Once a turn, an inductive sensor must see this piece pass and so find a spindle's zero position.

1. It sits in a slot in the spindle's steel hub: 16 mm wide, floor 61 mm from the spindle axis, 4 mm deep. Along the axis the slot runs from 10 mm behind the sensor's centre line to 25 mm ahead of it; other parts close both ends.
2. Sensor: 12 mm face, 75 mm from the spindle axis, switching range 4 mm on steel.
3. The housing bore round it has a radius of 82.
4. Speed up to 22 rpm, in oil mist. It must not shift, or zero is lost.
5. It is fitted from outside, radially.
6. 300 a year.

An inductive sensor needs steel, and a solid face at least as wide as its own. A milled C45 block, 16 x 30 x 12 mm, gives both.

The 12 mm height brings its top to 73 mm radius, 2 mm from the sensor: half the range, so drift either way is harmless. The corners reach 73.4, well inside the bore.

The slot keeps the block from twisting, with 0.03 mm of play in width, so one M5 screw is enough. That screw sits 14 mm ahead of the sensor's line, and its 10 mm counterbore stays out of the sensor's track. The head lies below the surface. The 30 mm length leaves room at both ends of the 35 mm slot. It is blackened against rust.

The part in OpenSCAD (millimetres):

```openscad
// Dog. z = 0 is the slot's floor, 61 mm from the spindle axis, and z points outward.
// -y points ahead along the axis; the sensor's centre line is at y = 7.

$fn = 96;

CLEAR = 5.5;      // M5 clearance hole
SINK = [10, 5.5]; // M5 counterbore: diameter, depth
FIT = 0.03;
DOG_SLOT = 16;
DOG_SCREW = [0, -7];
DOG = [DOG_SLOT - FIT, 30, 12];
eps = 0.01;

// Counterbored screw hole, down from z = 0 through a thickness h
module sunk(h) {
    translate([0, 0, -h - eps])
        cylinder(d = CLEAR, h = h + 2 * eps);
    translate([0, 0, -SINK[1]])
        cylinder(d = SINK[0], h = SINK[1] + eps);
}

module dog() {
    difference() {
        translate([-DOG[0] / 2, -DOG[1] / 2, 0])
            cube(DOG);
        translate([DOG_SCREW[0], DOG_SCREW[1], DOG[2]])
            sunk(DOG[2]);
    }
}

dog();
```
